Two aluminium pans, each 6.7 mm across, stand 10 mm apart on this part of a calorimeter, and the small temperature difference between them shows the heat that the sample takes up. It is brazed between two copper pieces of 25 mm diameter, whose common oval hollow, 22 x 12 mm, leaves its middle free, and four M2 screws pass at (±2.8, ±8.5) from the centre, with the pans at (±5, 0). A chromel disc, 4 x 0.2 mm, is spot-welded under each pan and forms a thermocouple with the part. It works at up to 600 °C; 200 a year.

The plate has to resist heat flow, so that a milliwatt makes a readable difference, and must form a thermocouple with chromel. Nickel silver does both, and it brazes and embosses well.

It is 0.127 mm foil. The 2 mm of flat foil round each platform gives ln(6/4)/(2π x 0.033 x 0.127) ≈ 15 K/W; foil of 0.5 mm would give a quarter of that, and a quarter of the signal.

Each pan stands on an embossed platform, flat over 7 mm and 0.5 mm high, so it touches only there. The recess beneath takes the 4 mm disc. The sides slope at 45°, which lets a small die form them without tearing.

The same die pierces the 2.2 mm screw holes, 3.7 mm from the embosses, and blanks the 25 mm outline. Both platforms come from one stroke, so they match.

The model, in CadQuery:

```python
"""Sensor plate."""

from math import radians, tan
import cadquery as cq

CLEAR = {2: 2.2, 3: 3.4, 4: 4.5}
STACK_D = 25
PLATE_T = 0.127
PLATFORMS = [(-5, 0), (5, 0)]
PLATFORM_D = 7
PLATFORM_H = 0.5
PLATFORM_ANGLE = 45
STACK_SCREWS = [(x, y) for x in (-2.8, 2.8) for y in (-8.5, 8.5)]


def turned(*profile):
    """A body turned about z from corners (diameter, z)."""
    return (
        cq.Workplane("XZ")
        .polyline([(d / 2, z) for d, z in profile])
        .close()
        .revolve(360, (0, 0), (0, 1))
    )


def stack_disc(height):
    return (
        cq.Workplane("XY")
        .circle(STACK_D / 2)
        .pushPoints(STACK_SCREWS)
        .circle(CLEAR[2] / 2)
        .extrude(height)
    )


def platform(z):
    """The emboss that stands on the level z of the sensor plate: 0 is its underside, PLATE_T its top."""
    foot = PLATFORM_D + 2 * PLATFORM_H / tan(radians(PLATFORM_ANGLE))
    return turned((0, z), (foot, z), (PLATFORM_D, z + PLATFORM_H), (0, z + PLATFORM_H))


plate = stack_disc(PLATE_T)
for x, y in PLATFORMS:
    plate = plate.union(platform(PLATE_T).translate((x, y, 0)))
    plate = plate.cut(platform(0).translate((x, y, 0)))

result = plate
```
